This piece carries a door lock's outer cylinder on the door, inside a sheet cone that must spin freely round it. Heights are from the door's face, radii from the axis of the 54 mm door bore, which the piece also centres on.

- Cone, inside: radius 31.2 at height 2.4, falling to 20.4 at 23.5. Its mouth has a wall at radius 17 to 17.5, ending in a ledge at height 19.7 to 20.2 that reaches in to radius 16.3. Its rim turns in to radius 30 at height 0.3 to 0.8.
- Cylinder head: flat underside at height 20.5, radius 16.2, with four flats at 15.6.
- Behind the head: a 16.5 mm barrel 6.3 below the axis, a tower 6.4 wide up to 13.6 above it, and two 8 mm bosses at (±11.75, -3), joined to the barrel by 5 mm webs.

Two screws clamp with 1 kN each. The whole piece should weigh far less than a solid one. Outdoors, hidden; 200,000 a year.

The clamping force must go from the cylinder head to the door without touching the cone. I make the piece a hollow zinc die casting: at this volume a two-part die forms the stepped outside, and its core the hollow.

The head sits on a pad of radius 16 at height 20.5, just inside the cone's ledge. A 2.8 mm floor, of which the gutter round the pad leaves 1.75 mm, takes the force out to the sloping wall and down to a foot between radius 26.7 and 29.4. The 2 kN presses on the wood round the bore with about 5 MPa. A 1.5 mm spigot of 53.4 mm diameter centres the piece in the bore.

The outside follows the cone with about 0.2 mm of clearance. A gutter clears the ledge by 0.25 mm, and a step above the rim clears it by 0.1, so the cone turns but cannot come off. The floor's opening follows barrel, tower and bosses with 0.2 mm of play (1 mm at the tower's top), which also keeps the cylinder from turning.

CAD program (CadQuery, mm):

```python
"""Collar insert."""

import math

import cadquery as cq

CROSS_BORE = 54
DROP = 6.3  # the barrel lies this far below the axis
SCREWS = [(side * 23.5 / 2, -3) for side in (-1, 1)]
PLAY = 0.2  # round the cylinder, in the floor's opening
TRIM_R, TRIM_T = 63.5 / 2, 0.5
COLLAR_H, NOSE_R, MOUTH_R, SKIRT_H = 24, 20.7, 17, 2.4
LEDGE_Z, LEDGE_HOLE = 20.2, 32.6  # under the cylinder's head
LIP_R, LIP_Z = 30, 0.3  # rolled loosely under the insert
INSERT_R, INSERT_WALL, INSERT_FLOOR, SPIGOT_R, SPIGOT_H = 31, 2.2, 2.8, CROSS_BORE / 2 - 0.3, 1.5
HEAD_H = 3.5
BARREL_D = 16.5
BOSS_D = 8
WEB_W = 5
TOWER_W = 6.4
SEAT_Y = 12.5
RIB_H = 1.5


def outline(profile):
    """The face inside a profile."""
    points = [corner[:2] for corner in profile]
    face = cq.Sketch().polygon(points + points[:1])
    for x, y, r in [corner for corner in profile if any(corner[2:])]:
        face = face.reset().vertices(cq.selectors.NearestToPointSelector((x, y, 0))).fillet(r)
    return face.reset()


def body_section(play):
    """Barrel, pin tower and screw bosses, with play all round and more at the tower's top"""
    tower_top = SEAT_Y + RIB_H + 0.4 + play
    section = (
        cq.Sketch()
        .push([(0, -DROP)]).circle(BARREL_D / 2 + play).reset()
        .push([(0, tower_top / 2)]).rect(TOWER_W + 2 * play, tower_top).reset()
        .push(SCREWS).circle(BOSS_D / 2 + play).reset()
    )
    for x, y in SCREWS:
        length, angle = math.hypot(x, y + DROP), math.degrees(math.atan2(y + DROP, x))
        section = section.push([(x / 2, (y - DROP) / 2)]).rect(length, WEB_W + 2 * play, angle).reset()
    inner = cq.selectors.BoxSelector((SCREWS[0][0], -DROP - BARREL_D, -1), (SCREWS[1][0], SEAT_Y, 1))
    return (
        section.clean()
        .reset().vertices(">Y").fillet(play)
        .reset().vertices(inner).fillet(0.5 - play)
        .reset()
    )


step, lean = TRIM_R - INSERT_R, (TRIM_R - NOSE_R) / (COLLAR_H - SKIRT_H)
pocket, pad = MOUTH_R + step, LEDGE_HOLE / 2 - 0.3
top, seat, gutter, under = COLLAR_H - TRIM_T - 0.1, COLLAR_H - HEAD_H, LEDGE_Z - step, LIP_Z + TRIM_T + 0.1


def cone(z, inset=0, r=0):
    return INSERT_R - (z - SKIRT_H) * lean - inset, z, r


profile = outline([
    (0, seat), (0, seat - INSERT_FLOOR), cone(seat - INSERT_FLOOR, INSERT_WALL, 1.5), cone(10, INSERT_WALL, 3),
    (SPIGOT_R - 1.5, -SPIGOT_H), (SPIGOT_R - 0.1, -SPIGOT_H), (SPIGOT_R, 0, 0.4), (LIP_R - 0.6, 0), (LIP_R - 0.4, under),
    (INSERT_R - 0.1, under, 0.5), cone(SKIRT_H), cone(top, 0, 1), (pocket + 0.1, top, 0.5), (pocket - 0.1, gutter, 0.5),
    (pad + 0.1, gutter, 0.4), (pad, seat),
])
insert = cq.Workplane("XZ").placeSketch(profile).revolve(360, (0, 0, 0), (0, 1, 0))
opening = cq.Workplane("XY", origin=(0, 0, seat)).placeSketch(body_section(PLAY)).extrude(-INSERT_FLOOR)

result = insert.cut(opening)
```
